- Runs on the smooth back of a toothed belt, 15 mm wide, and bends it inward to keep it taut. The belt lies flat inside a robot arm, so the roller's axis is upright.
- Levels in mm from the belt's middle, radii from the roller's axis.
- Two ball bearings 12 × 28 × 8 fill −8 to +8; their outer rings turn with the roller.
- The belt's back passes at radius 16.
- Above, a fixed boss ends at +8.5 and reaches out to radius 11 on one side.
- Load 217 N from the belt at peak pull; about 100 rpm.
- Clean room air: what wears must stay little.
- 1,200 a year, four in each robot.

Bearings of 28 and a belt at radius 16 leave a sleeve 32 across with a wall of 2. It presses onto the outer rings with 0.01 of interference.

The axis is upright, so the sleeve could creep down off its bearings. A lip 0.8 thick at the top prevents that: it rests on the upper bearing's outer ring with 1.5 of overlap. The lip ends at +8.8, slightly past the face of the fixed boss. Its opening of 25 therefore has to pass round the boss, and clears it by 1.5.

The running face has no flanges. At 16.8 long it is wider than the belt, and its ends are chamfered by 0.3.

Stainless 304 runs bare, so there is no coating for the belt to wear off. Rim, seat and lip are turned in one chucking, which keeps the rim true to the bearings.

The part in OpenSCAD (millimetres):

```openscad
// Wide idler roller.

$fn = 180;

RACE_GRIP = 0.01;
FINE_EDGE = 0.3;
BEARING_OUTSIDE = 28;  // 6001
IDLER_WIDTH = 16;
IDLER_ROLLER = 32;
IDLER_OPENING = 25;
IDLER_LIP = 0.8;

low = -IDLER_WIDTH / 2;
high = IDLER_WIDTH / 2;
top = high + IDLER_LIP;
seat = BEARING_OUTSIDE - RACE_GRIP;

module roller() {
    rotate_extrude()
        polygon([
            // outside, with its chamfered ends
            [IDLER_ROLLER / 2 - FINE_EDGE, low],
            [IDLER_ROLLER / 2, low + FINE_EDGE],
            [IDLER_ROLLER / 2, top - FINE_EDGE],
            [IDLER_ROLLER / 2 - FINE_EDGE, top],
            // lip over the bearing
            [IDLER_OPENING / 2, top],
            [IDLER_OPENING / 2, high],
            // bearing seat, with its chamfered mouth
            [seat / 2, high],
            [seat / 2, low + FINE_EDGE],
            [seat / 2 + FINE_EDGE, low]
        ]);
}

roller();
```
